Two axial pumps draw from a common suction box at the front of a cradle. The box needs a closed top, because any opening above the water would let the pumps suck air in the shallows. But it must still fill when it's lowered into the water, nose down by 10°.

From the cradle's pivot, y forward: the side plates stand at x 277 to 287 on each side, the rear plate at y 560 to 570, and a removable nose plate at y 928 to 934. A 12 mm spine runs along the middle. All their top edges are level. The side plates, rear plate and spine can be welded to.

When the screen is half blocked, expect 6 kPa of suction. Above those edges only 14 mm is free when the cradle is raised. 80 a year, for dirty flood water.

A flat sheet laid on the level top edges closes the box with no bends. I choose 2 mm S235, laser-cut, welded to the cradle and painted with it.

It measures 564 × 366, so it reaches half-way across each 10 mm plate. The uncovered half is the ledge for a fillet weld. It also covers half of the nose plate's edge, but isn't joined to it, so the nose can still come off.

The spine halves the span to 271 mm. At 6 kPa that gives 0.006 × 271² / 12 = 37 N mm per mm, or 55 MPa.

Two 4 mm holes let the trapped air out as the box floods. They're at the rear, 18 mm ahead of the rear plate, because that end is highest when the nose is down. They leak a little air in very shallow water, which I accept.

CAD program (build123d, mm):

```python
"""Intake roof."""

from functools import cache
from build123d import *

SHEET = 2
PIPE_FLANGE_T = 8
CHEEK_X = 277
CRADLE_T = 10
YOKE_Y = (190, 560)
MOUTH = YOKE_Y[1] + CRADLE_T + PIPE_FLANGE_T
NOSE_PLATE = 928
NOSE_T = 6
CUT = Mode.SUBTRACT


def outline(points, plane=Plane.XY, radius=0):
    """A closed polygon, its corners rounded if asked."""
    with BuildSketch(plane) as sketch:
        Polygon(*points, align=None)
        if radius:
            fillet(sketch.vertices(), radius)
    return sketch.sketch


def circles(points, d, plane=Plane.XY):
    with BuildSketch(plane) as sketch:
        with Locations(*points):
            Circle(d / 2)
    return sketch.sketch


def pierce(sketch, depth=6):
    """Cuts a sketch through the sheet that it lies on."""
    normal = sketch.faces()[0].normal_at()
    extrude(sketch.moved(Location(-normal * depth)), amount=2 * depth, dir=normal, clean=False, mode=CUT)


def block(x, y, z, radius=0, mode=Mode.ADD):
    """A block between two x, two y and two z, its upright edges rounded if asked."""
    corners = [(x[0], y[0]), (x[1], y[0]), (x[1], y[1]), (x[0], y[1])]
    extrude(outline(corners, Plane.XY.offset(z[0]), radius), amount=z[1] - z[0], dir=(0, 0, 1), mode=mode)


def both(half):
    return (-half, half)


@cache
def make_intake_roof():  # the box is open only low down, so that the pumps draw no air in shallow water
    with BuildPart() as part:
        block(both(CHEEK_X + CRADLE_T / 2), (YOKE_Y[1] + CRADLE_T / 2, NOSE_PLATE + NOSE_T / 2), (0, SHEET), 3)
        pierce(circles([(x, MOUTH + 10) for x in both(60)], 4))  # let the air out as the box floods
    return part.part


result = make_intake_roof()
```
